The rear cover of an enclosed laboratory robot is screwed to a beam high up, but below that beam nothing holds its sides. Design a short post for each rear corner that does. One part must fit left and right, 300 a year.

Measure x inward from the end plate's inner face, y forward from the cover's inner face, z up from the worktop.
- The post stands between the worktop at z 0 and the beam's underside at z 405.
- End plate: 12 mm thick, 4.5 mm holes at y 20, z 40 and 365, for M4 x 16 screws from outside.
- Rear cover: 2 mm thick, 4.5 mm holes at x 30, z 40 and 365, for M4 x 8 screws from behind.
- A window pane on the cover's inner face begins at x 90, and a moving arm passes at y 78.

The cover weighs about 18 kg with its pane; allow for half of it, 90 N, on one post. Indoors, wiped now and then.

Two flat faces at right angles, both able to hold a thread, are what this post comes down to. A rectangular aluminium tube has them as bought, so I saw 60 x 40 mm tube to length, tap it and anodise it. At 405 mm it would fill the gap between worktop and beam with no play, and a post sawn slightly long wouldn't go in. I therefore make it 404 mm, which leaves 0.5 mm at each end.

The wall is 4 mm. An M4 thread has a pitch of 0.7 mm, so it gets nearly six turns, and no nuts are needed inside a closed tube. A 2 mm wall would leave fewer than three.

The 40 mm side lies against the end plate with its screws on the centreline; the 60 mm side faces the cover and has its screws in the middle too. The tube ends 30 mm short of the window pane and 38 mm short of the arm.

All holes lie 162.5 mm above and below mid-length. Turned end for end, the post therefore fits the other corner.

The model, in OpenSCAD:

```openscad
// The post, as it stands in the right-hand corner seen from the front.
// The origin is on the tube's axis at mid-length, 202.5 mm above the worktop;
// +x points to the end plate, +y to the rear cover.
// DECK (the worktop), WALL_FOOT (the beam's underside) and UPRIGHT_Z (the screws) are heights above the floor.

$fn = 96;

SKIN = 2;
TUBE = 40;
END_PLATE = 12;
DECK = 1000;
WALL_FOOT = 1405;
UPRIGHT_WIDE = 60;
UPRIGHT_WALL = 4;
UPRIGHT_Z = [1040, 1365];
PLAY = 0.5;  // at each end of the post, under the beam and over the worktop

M4 = 4;
M4_PITCH = 0.7;
UPRIGHT_SCREW = 16;  // ISO7380 M4x16
HOOD_SCREW = 8;      // ISO7380 M4x8

half = (WALL_FOOT - DECK) / 2 - PLAY;
middle = (UPRIGHT_Z[0] + UPRIGHT_Z[1]) / 2;

module oblong(wide, high, radius) {
    offset(r = radius)
        square([wide - 2 * radius, high - 2 * radius], center = true);
}

module tube(wide, high, length, wall) {
    linear_extrude(length, center = true)
        difference() {
            oblong(wide, high, 2 * wall);
            oblong(wide - 2 * wall, high - 2 * wall, wall);
        }
}

// A hole for an M4 screw, down from the seat of its head.
module tapped(length) {
    depth = length + 4 * M4_PITCH;
    translate([0, 0, -depth])
        cylinder(d = M4, h = depth);
}

difference() {
    tube(UPRIGHT_WIDE, TUBE, 2 * half, UPRIGHT_WALL);

    for (z = UPRIGHT_Z) {
        // through the end plate
        translate([UPRIGHT_WIDE / 2 + END_PLATE, 0, z - middle])
            rotate([0, 90, 0])
                tapped(UPRIGHT_SCREW);

        // through the rear cover (the hood)
        translate([0, TUBE / 2 + SKIN, z - middle])
            rotate([-90, 0, 0])
                tapped(HOOD_SCREW);
    }
}
```
